When the user of a hand-held gripper pulls its trigger, this plate slides 25 mm rearward and spreads two rollers, which shuts the jaws. With x across and y rearward from the midpoint of the finger pivots, trigger released, the rollers (13 mm across, 4 wide) sit on 48 mm arms from pivots at x ±20 and move from (±18.5, 48.0) to (±37.4, 44.7); the plate lies on a carriage with M3 holes at (±7.5, 36) and (±7.5, 52) and on the trigger's legs with M2.5 holes at (±7.4, 10.8) and (±7.4, 17.6), a fixed bridge ends at y 7, and cables rise from the arms through slots that reach back to about (±19, 17). Each finger needs 2.24 N m throughout for its grip, and against its return spring another 0.09 N m when open, rising to 0.12 N m when shut, from at most 100 N at the trigger. A hard squeeze is 250 N and flexes the fingers, so that the plate slides up to 2 mm further, and 800 plates a year are required.

The end positions fix two points of each flank; the curve between them is free and sets the trigger force. Straight flanks would lose leverage toward the shut position, down to 50 mm per radian, and ask for 2 × (2.24 + 0.12) N m / 0.050 m = 94 N there. I make them convex, with a radius of 113.5 mm, so that the roller centres follow 120 mm. Leverage then grows from 55 to 76 mm per radian, and the force falls from 85 N to 62 N.

In a hard squeeze each roller presses with up to 304 N on an edge 3.5 mm thick. That calls for 7075, hard anodised. The blank is laser-cut, but outline and holes are milled in one set-up, so that both flanks are true to the screws.

Windows in the wings leave a 4 mm rim behind the flanks and save weight. A bay in each wing's front edge, back to y 20, keeps clear of the cable. All eight screws are countersunk.

The part in OpenSCAD (millimetres):

```openscad
// Cam plate.

$fn = 96;

PIVOT_X = 20;
JAW_ANGLE = 17.75;
SWING = 23;
BEARING = [5, 7.6, 8, 13, 4];  // 695, in the hubs and as rollers: bore, inner ring, outer ring's bore, outside, width
ARM_R = 48;
ROLLER_X = 18.5;
STROKE = 25;
OVERTRAVEL = 2;
CAM_T = 3.5;
CAM_CURVE_R = 120;  // the flanks' curve gains leverage as the jaws close
CAM_FRONT = 13.3;
CAM_NOSE = 7.3;
CAM_BAR_W = 23.2;
CAM_WINDOW_X = 13.5;  // the wings are lightened
CAM_RIM = 4;
CAM_WINDOW_R = 2.1;
CAM_BAY_X = [17, 23, 28];  // a bay in each wing's front edge keeps it off the tip's cable
CAM_BAY_Y = 20;
RAIL_Y = 57.5;
CARRIAGE_HOLES = [15, 16];
LEG_X = 7.4;
LEG_SCREW_YS = [10.8, 17.6];
CLEAR = [[2, 2.2], [2.5, 2.9], [3, 3.4]];
SUNK = [[2, 4.5], [2.5, 5.6], [3, 6.7]];
CORNER_R = 3.1;
TIP_R = 0.8;
BAR_R = 2.5;
eps = 0.01;

function turned(p, angle) = [
    p[0] * cos(angle) - p[1] * sin(angle),
    p[0] * sin(angle) + p[1] * cos(angle)
];

TRAVEL = STROKE + OVERTRAVEL;
ROLLER_OPEN = [ROLLER_X, sqrt(pow(ARM_R, 2) - pow(PIVOT_X - ROLLER_X, 2))];
ARM_END = turned([ROLLER_X - PIVOT_X, ROLLER_OPEN[1]], -JAW_ANGLE);
ROLLER_SHUT = [PIVOT_X, -STROKE] + turned(ARM_END, JAW_ANGLE - SWING);
CAM_CHORD = ROLLER_SHUT - ROLLER_OPEN;
CAM_CENTRE = ROLLER_OPEN + CAM_CHORD / 2
    + turned(CAM_CHORD / norm(CAM_CHORD), -90) * sqrt(pow(CAM_CURVE_R, 2) - pow(norm(CAM_CHORD), 2) / 4);
CARRIAGE_Y = RAIL_Y - TRAVEL / 2;
CARRIAGE_SCREWS = [for (k = [-1, 1]) [CARRIAGE_HOLES[0] / 2, CARRIAGE_Y + k * CARRIAGE_HOLES[1] / 2]];
LEG_SCREWS = [for (y = LEG_SCREW_YS) [LEG_X, y]];

// Each child and its mirror image across the centre plane.
module both() {
    children();
    mirror([1, 0, 0]) children();
}

// A rectangle between two x and two y.
module span(xs, ys) {
    translate([xs[0], ys[0]]) square([xs[1] - xs[0], ys[1] - ys[0]]);
}

module round_outer(r) {
    offset(r = r) offset(delta = -r) children();
}

module round_inner(r) {
    offset(r = -r) offset(delta = r) children();
}

// A countersunk clearance hole below z = 0.
module sunk(d, depth) {
    clear_r = lookup(d, CLEAR) / 2;
    sunk_r = lookup(d, SUNK) / 2;
    translate([0, 0, -depth - eps]) cylinder(r = clear_r, h = depth + 2 * eps);
    translate([0, 0, clear_r - sunk_r])
        cylinder(r1 = clear_r, r2 = sunk_r + eps, h = sunk_r - clear_r + eps);
}

// The area inside the right flank, less a rim.
module flank(rim = 0) {
    translate(CAM_CENTRE) circle(CAM_CURVE_R - BEARING[3] / 2 - rim, $fn = 720);
}

// A wedge with two convex flanks, on a bar that reaches from the trigger to the carriage's last screws.
module cam_plan() {
    tail = CARRIAGE_Y + CARRIAGE_HOLES[1] / 2 + 4.2;
    round_inner(CORNER_R) {
        both() intersection() {
            round_outer(TIP_R) intersection() {
                span([0, CAM_CURVE_R], [CAM_FRONT, tail]);
                flank();
            }
            // the front edge with its bay
            round_outer(CORNER_R) polygon([
                [0, CAM_NOSE],
                [CAM_BAR_W / 2, CAM_NOSE],
                [CAM_BAR_W / 2, CAM_FRONT],
                [CAM_BAY_X[0], CAM_BAY_Y],
                [CAM_BAY_X[1], CAM_BAY_Y],
                [CAM_BAY_X[2], CAM_FRONT],
                [CAM_CURVE_R, CAM_FRONT],
                [CAM_CURVE_R, tail],
                [0, tail]
            ]);
        }
        round_outer(BAR_R) span([-CAM_BAR_W / 2, CAM_BAR_W / 2], [CAM_NOSE, tail]);
    }
}

module cam_windows() {
    both() round_outer(CAM_WINDOW_R) intersection() {
        span([CAM_WINDOW_X, CAM_CURVE_R], [CAM_BAY_Y + CAM_RIM, CARRIAGE_Y]);
        flank(CAM_RIM);
    }
}

difference() {
    linear_extrude(CAM_T) difference() {
        cam_plan();
        cam_windows();
    }
    both() translate([0, 0, CAM_T]) {
        for (p = CARRIAGE_SCREWS) translate(p) sunk(3, CAM_T);
        for (p = LEG_SCREWS) translate(p) sunk(2.5, CAM_T);
    }
}
```
